Door, front wing and wheel carrier of a toy coupe; it moves 18 outward and 19 forward, without turning, to become a robot's arm. Shut positions, mm: x left of the middle, y rearward from the rear axle, z above the road.

- Main link: hub z 10.6 to 18 at (23.5, −69.8), on a 2 mm pin inserted from below.
- Guide link: eye z 14.2 to 18 at (19.5, −63), on a headed pin from above, 2.5 stepping to 2 at z 10.5.
- Front wheel: 23 diameter, axle y −86, z 11.5; tyre from x 23.5, hub from 25.5. Its 2.5 axle has a 5.4 head on the inside.
- Rear bodywork: edge from (y −43.3, z 0) to (−33.3, 28), with an inward flange 1.4 thick, inner edge x 24. Shut, the door must hold there against knocks.
- Roof edge at x 24, curving in ahead of y −68 toward (18.4, −81).
- Bonnet: side edge from (x 23.1, z 0) to (26.6, 35); rear edge, seen from above, from (18.7, −81.3) to (27, −89.2).
- The car's front carries bonnet and links, and the 18 and 19 are measured on it. As the door opens, this front lifts to become the robot's chest, 75 up and 62 rearward in all. It tips nose-up at first and ends level, so the door's tail sets off about 5 up for every 3 forward: it leaves the rear bodywork upward and forward, and comes back from above.
- 10 N anywhere when open.
- 300,000 a year.

Outer skin, wheel housing and hinges move together, so they are one ABS moulding with 1.4 walls.

The wheel runs in a closed tub of 12.1 radius, 0.6 over the tyre. The tub's floor carries a 5.2 boss, so the axle gets a bearing 3.7 long instead of the 1.2 wall alone. The flare over the wheel belongs to the same piece.

The main link's hub sits between two lugs with 0.1 at each end, and its pin grips in both. The guide pin is held in the lower lug and steadied by a shelf close under the link, because a push on the door's tail loads that pin sideways. The shelf runs out along the panel to spread the force.

At the rear edge a tongue reaches round the bodywork's flange and lies behind it with about 0.4 of play. Its flared tip draws the door home as it shuts.

A frame of ribs stiffens the panel, and the top edge stays 0.3 outside the roof. Handle, sill strip, scallop and mirror are for looks.

CAD program (CadQuery, mm):

```python
"""Left door."""

import math
import cadquery as cq

WALL = 1.4
DRAFT = 1
GAP = 0.3  # between panels that move
PIVOT_PLAY = 0.1  # of a steel pin in an eye of the linkages, and at each end of a link's hub
GRIP = 0.02  # a hole that holds is this much under its pin; a rolled knurl, 0.2 over the wire, does the holding and passes no other hole
LEAD = 0.3  # chamfer at the mouth of a bore
PIN_D, JOURNAL_D = 2, 2.5  # a stepped pin runs on its journal, and is held by its thinner tip
JOURNAL_BORE = JOURNAL_D + PIVOT_PLAY
TIGHT_D = PIN_D - GRIP
BOND = 0.05  # play of a peg that is cemented in, or only locates
WHEEL_D = 23
AXLE_Z = WHEEL_D / 2
WHEELBASE = 86
FRONT_AXLE = (-WHEELBASE, AXLE_Z)
TYRE_X, HUB_X = 23.5, 25.5  # inner face of each tyre, and inner end of each hub


def moved(point, by):
    return (point[0] + by[0], point[1] + by[1])


ELBOW = (23.5, -69.8)
GUIDE_STEP = (-4, 6.8)  # from the main link's pins to the guide link's
GUIDE_ELBOW = moved(ELBOW, GUIDE_STEP)
GUIDE_Z = 16.1
HUB_Z = (10.6, 18)
GUIDE_EYE_H = 2 * (HUB_Z[1] - GUIDE_Z)
GUIDE_SEAT_Z = HUB_Z[1] - GUIDE_EYE_H - PIVOT_PLAY  # the shelf steadies the guide pin up to here, close under the link
BONNET_EDGE = [(23.1, 0), (26.6, 35)]  # the slanted seam against the fender
COWL = [(10, -83), (18.7, -81.3), (27, -89.2)]  # the rear edge, seen from above
MESH_DEPTH = 0.4
RECESS = 0.5
BELT_Z = 28
ROOF_PLAN = [(10, -82.7), (18.4, -81, 6), (23, -75, 12), (24, -68, 12), (24, -8.8)]
DOOR_SEAM = [(-43.3, 0), (-33.3, BELT_Z), (-26.7, 40)]  # from the sill to the top of the pillar
GLAZING = 0.2
DOOR_NET = [
    (-102, [(28.6, 0), (28.9, 9), (28.9, 17), (28.3, 23.5), (26, 28.2), (21, 30), (15, 30)]),
    (-88, [(28.6, 0), (28.9, 9), (28.9, 17), (28.3, 23.5), (26, 28.4), (21, 30.3), (15, 30.4)]),
    (-74, [(28.2, 0), (28.7, 9), (28.8, 17), (28.3, 24), (26.2, 28.3), (21, 29.6), (15, 29.8)]),
    (-60, [(27.8, 0), (28.3, 9), (28.6, 17), (28.3, 24.5), (26.4, 28.3), (21, 29.2), (15, 29.4)]),
    (-45, [(27.8, 0), (28.1, 9), (28.3, 17), (28.1, 24.5), (26.3, 28.3), (21, 29.2), (15, 29.4)]),
    (-30, [(27.8, 0), (28, 9), (28.1, 17), (27.9, 24.5), (26.2, 28.3), (21, 29.2), (15, 29.4)]),
]
SILL_Z, FENDER_FOOT_Z, FENDER_GAP = 4.6, 20, 0.4
TUB_X, TUB_WALL, TUB_R, ARCH_R = 21.7, 1.2, 13.3, 12.1
TUB_CHAMFER, TUB_BOSS_D = 1.4, 5.2  # the chamfer passes the bonnet's edge; the boss
TUB_PIP, TUB_PIP_D, FLARE_SEAM_W = (-91.8, 12.5), 1.6, 0.6
FLARE = [(12, 22.5), (15.2, 22.5), (15, 26.6), (13.2, 29.7), (12, 29.7)]  # (radius, x)
TUB_TONGUE_R, TUB_RING = 9, (6, 8.2, 0.6)  # the ring round the axle's head: inside, outside, height
DOOR_LUGS = [
    ([(28, -74.4), (21.9, -74.4), (16.6, -62.2, 2.3), (20.5, -60, 2), (28, -59.2)], (7.1, HUB_Z[0] - PIVOT_PLAY)),
    ([(28, -73.2), (21.3, -72, 2.1), (21.3, -67.6, 2.1), (28, -66.4)], (HUB_Z[1] + PIVOT_PLAY, 20)),
]
DOOR_SHELF = ([(28, -66.4), (17.1, -65.3, 2.3), (17.1, -60.7, 2.3), (24, -59.8, 6), (28, -50.5)], (GUIDE_SEAT_Z - 2, GUIDE_SEAT_Z))  # steadies the guide pin, and runs out along the panel
DOOR_TONGUE = [(27.2, -1.2), (22.2, -1.2, 1.2), (22.2, 1.5), (20.8, 3.3, 0.5), (21.8, 4.1, 0.5), (23.5, 2), (23.5, 0.1), (26.4, 0), (27.2, 0)]  # x, and the distance behind the door's rear edge
DOOR_TONGUE_Z = (8.9, 13.9)
DOOR_FRAME, DOOR_FRAME_W, DOOR_FRAME_X = (-76, -49, 13.6, 22.8), 1, 26  # ribs on the inside
DOOR_SILL = [(-72.4, 4), (-41.5, 4), (-41.5, 7), (-72.4, 7)]
DOOR_SCALLOP = [(-70.3, 8, 0.4), (-36, 8), (-36, 12.8), (-70.3, 12.8, 0.4)]
DOOR_HANDLE = [(-43.3, 22.8, 0.55), (-37.6, 22.8, 0.55), (-37.6, 24.1, 0.55), (-43.3, 24.1, 0.55)]
DOOR_LINE = [(-71.4, 14), (-70.9, 14), (-71.5, 27.5), (-72, 27.5)]
MIRROR = [(-68.2, 29.6, 0.9), (-64.7, 29.6, 0.5), (-64.7, 32.2, 0.7), (-67.2, 32.2, 1.3)]
MIRROR_STALK = [(-68.2, 27.2), (-64.6, 27.2), (-64.9, 30.2), (-67.7, 30.2)]
MIRROR_TIP_X, STALK_W, FENDER_TIP_X = 29.8, 2.6, 18.8


def spot(axis, u, v, w):
    """The point (u, v) of an outline, at w along the axis."""
    return cq.Vector(*{"x": (w, u, v), "y": (u, w, v), "z": (u, v, w)}[axis])


def whole(half):
    """A symmetric outline from its half at +x."""
    return [*half, *[(-p[0], *p[1:]) for p in reversed(half) if p[0]]]


def oblong(u0, u1, v0, v1, radius=0):
    return [(u0, v0, radius), (u1, v0, radius), (u1, v1, radius), (u0, v1, radius)]


def inset(corners, by):
    """The outline drawn in all round."""
    points = [cq.Vector(p[0], p[1], 0) for p in corners]
    way = math.copysign(1, sum(a.cross(b).z for a, b in zip(points, points[1:] + points[:1])))
    out = []
    for k, (p, corner) in enumerate(zip(points, corners)):
        a, b = (p - points[k - 1]).normalized(), (points[(k + 1) % len(points)] - p).normalized()
        q = p + cq.Vector(0, 0, way).cross(a + b) * (by / (1 + a.dot(b)))
        radius = corner[2] if len(corner) > 2 else 0
        out.append((q.x, q.y, radius and max(radius - by * math.copysign(1, way * a.cross(b).z), 0.1)))
    return out


def outline(axis, corners, at):
    """The wire of an outline, with its corner radii. at: its place on the axis."""
    points, bends = [cq.Vector(p[0], p[1], 0) for p in corners], []
    for k, (p, corner) in enumerate(zip(points, corners)):
        a, b = points[k - 1] - p, points[(k + 1) % len(points)] - p
        if len(corner) < 3 or not corner[2]:
            bends.append([p])
            continue
        half = a.getAngle(b) / 2
        run = min(corner[2] / math.tan(half), 0.49 * a.Length, 0.49 * b.Length)
        a, b = a.normalized(), b.normalized()
        bends.append([p + a * run, p + (a + b).normalized() * (run * (1 - math.sin(half)) / math.cos(half)), p + b * run])
    bends = [[spot(axis, p.x, p.y, at) for p in bend] for bend in bends]
    edges = []
    for bend, following in zip(bends, bends[1:] + bends[:1]):
        if len(bend) > 1:
            edges.append(cq.Edge.makeThreePointArc(*bend))
        edges.append(cq.Edge.makeLine(bend[-1], following[0]))
    return cq.Wire.assembleEdges(edges)


def prism(axis, corners, start, end, draft=0):
    """An outline extruded from start to end; with draft it narrows toward the end."""
    base = outline(axis, corners, start)
    if not draft:
        return cq.Workplane(obj=cq.Solid.extrudeLinear(cq.Face.makeFromWires(base), spot(axis, 0, 0, end - start)))
    narrow = inset(corners, abs(end - start) * math.tan(math.radians(draft)))
    return cq.Workplane(obj=cq.Solid.makeLoft([base, outline(axis, narrow, end)], True))


def rod(axis, centre, d, start, end, draft=0):
    """A round boss or hole, d across at its start; with draft it narrows toward the end."""
    origin, way, length = spot(axis, *centre, start), spot(axis, 0, 0, end - start), abs(end - start)
    if draft:
        return cq.Workplane(obj=cq.Solid.makeCone(d / 2, d / 2 - length * math.tan(math.radians(draft)), length, origin, way))
    return cq.Workplane(obj=cq.Solid.makeCylinder(d / 2, length, origin, way))


def bore(axis, centre, d, start, end):
    """A hole with a lead-in where it starts."""
    plane = cq.Plane(origin=spot(axis, *centre, start), normal=spot(axis, 0, 0, end - start))
    length, r = abs(end - start), d / 2
    hole = (
        cq.Workplane("XZ")
        .polyline([(0, -0.1), (r + LEAD + 0.1, -0.1), (r, LEAD), (r, length), (0, length)])
        .close()
        .revolve(360, (0, 0), (0, 1))
    )
    return cq.Workplane(obj=hole.val().moved(cq.Location(plane)))


def slab(x0, x1, y0, y1, z0, z1):
    return cq.Workplane("XY").box(x1 - x0, y1 - y0, z1 - z0, centered=False).translate((x0, y0, z0))


def faired(points):
    """Points of the cubic B-spline that these control, two to a span."""
    p = [points[0] * 2 - points[1], *points, points[-1] * 2 - points[-2]]
    spans = [((a + b * 4 + c) * (1 / 6), (a + b * 23 + c * 23 + d) * (1 / 48)) for a, b, c, d in zip(p, p[1:], p[2:], p[3:])]
    return [q for span in spans for q in span] + [points[-1]]


def skin(net, depth, axis, corner):
    """The solid under a smooth body surface, lofted along the axis through the rows of its net, depth below that surface.
    corner: an outline point through which each section is closed."""
    grid = list(zip(*(faired(list(column)) for column in zip(*map(faired, net)))))
    along, rows, columns = spot(axis, 0, 0, 1), len(grid), len(grid[0])

    def square(i, j):
        down = grid[min(i + 1, rows - 1)][j] - grid[max(i - 1, 0)][j]
        across = grid[i][min(j + 1, columns - 1)] - grid[i][max(j - 1, 0)]
        return down.cross(across).normalized()

    middle = grid[rows // 2]
    inward = math.copysign(1, square(rows // 2, columns // 2).dot(middle[0] + middle[-1] - middle[columns // 2] * 2))
    sections = []
    for i, row in enumerate(grid):
        normals = [square(i, j) * inward for j in range(columns)]
        if i in (0, rows - 1):
            normals = [n - along * n.dot(along) for n in normals]
        points = [p + n * depth for p, n in zip(row, normals)]
        back = [points[-1], spot(axis, *corner, row[0].dot(along)), points[0]]
        sections.append(
            cq.Wire.assembleEdges(
                [
                    cq.Edge.makeSpline(points, parameters=[float(j) for j in range(columns)]),
                    *(cq.Edge.makeLine(a, b) for a, b in zip(back, back[1:])),
                ]
            )
        )
    return cq.Workplane(obj=cq.Solid.makeLoft(sections))


def door_skin(depth):
    return skin([[spot("y", *p, y) for p in row] for y, row in DOOR_NET], depth, "y", corner=(10, -2))


def before_seam(shift):
    """All that lies ahead of the seam between door and rear shell, which is moved back by shift."""
    return prism("x", [*((y + shift, z) for y, z in DOOR_SEAM), (DOOR_SEAM[-1][0] + shift, 50), (-120, 50), (-120, 0)], -40, 40)


def within_fenders(shift):
    """All that lies between the bonnet's two slanted edges, which are moved out by shift."""
    return prism("y", whole([(x + shift, z) for x, z in BONNET_EDGE]), -120, -70)


def before_cowl(shift):
    """All that lies ahead of the bonnet's rear edge, which is moved back by shift."""
    return prism("z", inset(whole([*COWL, (33, COWL[-1][1] - 5.7), (33, -120)]), -shift), -1, 40)


def about_front_axle(section):
    """A (radius, x) section turned about the front axle."""
    face = cq.Face.makeFromWires(outline("z", [(x, FRONT_AXLE[0] + r, *rest) for r, x, *rest in section], AXLE_Z))
    axis = cq.Vector(0, *FRONT_AXLE), cq.Vector(1, *FRONT_AXLE)
    return cq.Workplane(obj=cq.Solid.revolve(face, 360.0, *axis)).rotate(*axis, -100)


def door_top_trim():
    """What the door's shoulder gives up to the roof."""
    return prism("z", inset(whole(ROOF_PLAN), -GAP), 24, 40)


def on_door_edge(plan):
    """An outline drawn along the door's slanted rear edge, over the height of the tongue; it tapers inward."""
    (y0, z0), (y1, z1) = DOOR_SEAM[:2]
    face = cq.Face.makeFromWires(outline("z", [moved(p, (0, y0 - GAP)) + p[2:] for p in plan], z0))
    bar = cq.Workplane(obj=cq.Solid.extrudeLinear(face, cq.Vector(0, y1 - y0, z1 - z0)))
    return bar.intersect(prism("x", oblong(-50, -25, *DOOR_TONGUE_Z), 29, 20, 3))


edge_x, floor_x = ROOF_PLAN[-1][0] + GAP, TUB_X + TUB_WALL

# Panel, with sill, scallop, shut line and handle
door = (
    door_skin(0)
    .union(prism("x", DOOR_SILL, 27, 32).intersect(door_skin(-GAP)))
    .cut(prism("x", DOOR_SCALLOP, 26, 32).cut(door_skin(MESH_DEPTH)))
    .cut(prism("x", DOOR_LINE, 25, 32).cut(door_skin(GLAZING)))
    .union(prism("x", DOOR_HANDLE, 27, 29, 3))
)

# Inside: the lugs, the shelf and a frame of ribs
frame = oblong(*DOOR_FRAME)
ribs = prism("x", frame, DOOR_FRAME_X, 29, -DRAFT).cut(prism("x", inset(frame, DOOR_FRAME_W), DOOR_FRAME_X, 29, DRAFT))
hollow = door_skin(WALL)
for plan, zs in (*DOOR_LUGS, DOOR_SHELF):
    layer = prism("x", oblong(-80, -50, *zs), 22, 16, 0.6).union(prism("x", oblong(-80, -50, *zs), 22, 29, -0.6))
    hollow = hollow.cut(prism("z", plan, 0, 30).intersect(layer))
door = (
    door.cut(hollow.cut(ribs))
    .intersect(before_seam(-GAP))
    .cut(before_cowl(FENDER_GAP))
    .cut(door_top_trim())
    .cut(slab(0, 40, -120, FRONT_AXLE[0], -5, FENDER_FOOT_Z))
    .cut(slab(0, 16.2, -120, 0, -5, 40))
    .cut(slab(0, FENDER_TIP_X, -120, 0, 24, 40))
)

# Fender flare with its seam, and wheel tub
flare = (
    about_front_axle(FLARE)
    .cut(within_fenders(FENDER_GAP))
    .cut(door_skin(WALL / 2).intersect(slab(0, 40, FRONT_AXLE[0] + 1, -60, -5, 40)))
)
flare_seam = slab(TYRE_X, 40, -120, FRONT_AXLE[0], AXLE_Z - FLARE_SEAM_W / 2, AXLE_Z + FLARE_SEAM_W / 2).cut(about_front_axle(inset(FLARE, GAP)))
door = (
    door.union(flare)
    .cut(flare_seam)
    .union(about_front_axle([(0, TUB_X), (TUB_R - 0.1 - TUB_CHAMFER, TUB_X, 1), (TUB_R - 0.1, TUB_X + TUB_CHAMFER, 1), (TUB_R + 0.1, 27.5), (0, 27.5)]))
    .cut(prism("x", oblong(-120, -20, -5, SILL_Z), 31, 9, -0.6))
    .union(rod("x", FRONT_AXLE, 2 * TUB_TONGUE_R, floor_x, TUB_X, 3))
    .cut(about_front_axle([(0, floor_x), (ARCH_R - TUB_CHAMFER / 2, floor_x), (ARCH_R, floor_x + TUB_CHAMFER / 2), (ARCH_R + 0.13, 31), (0, 31)]))
)

# The wheel's bearing, the ring round the axle's head, and the pip beside it
inside, outside, high = TUB_RING
door = (
    door.union(rod("x", FRONT_AXLE, TUB_BOSS_D, floor_x, HUB_X - PIVOT_PLAY, DRAFT))
    .cut(bore("x", FRONT_AXLE, JOURNAL_BORE, TUB_X, HUB_X))
    .union(rod("x", FRONT_AXLE, outside, TUB_X, TUB_X - high, 10).cut(rod("x", FRONT_AXLE, inside, TUB_X, TUB_X - 1, -10)))
    .union(rod("x", TUB_PIP, TUB_PIP_D, TUB_X, TUB_X - RECESS, 20))
)

# The tongue that locks it in the car
door = door.union(on_door_edge(DOOR_TONGUE))

# Mirror
mirror_sections = [outline("x", inset(MIRROR, by), x) for by, x in ((0, edge_x), (0.15, MIRROR_TIP_X - 1), (0.7, MIRROR_TIP_X))]
door = (
    door.union(prism("x", MIRROR_STALK, edge_x, edge_x + STALK_W, 4))
    .union(cq.Workplane(obj=cq.Solid.makeLoft(mirror_sections, True)))
)

# Holes for the elbow pins: the main one goes in from below, the guide's from above
(_, (low, seat)), (_, (_, top)) = DOOR_LUGS
door = (
    door.cut(bore("z", ELBOW, TIGHT_D, low, top + 0.5))
    .cut(bore("z", GUIDE_ELBOW, JOURNAL_D + BOND, GUIDE_SEAT_Z, seat))
    .cut(rod("z", GUIDE_ELBOW, TIGHT_D, seat, low - 0.5))
)

result = door
```
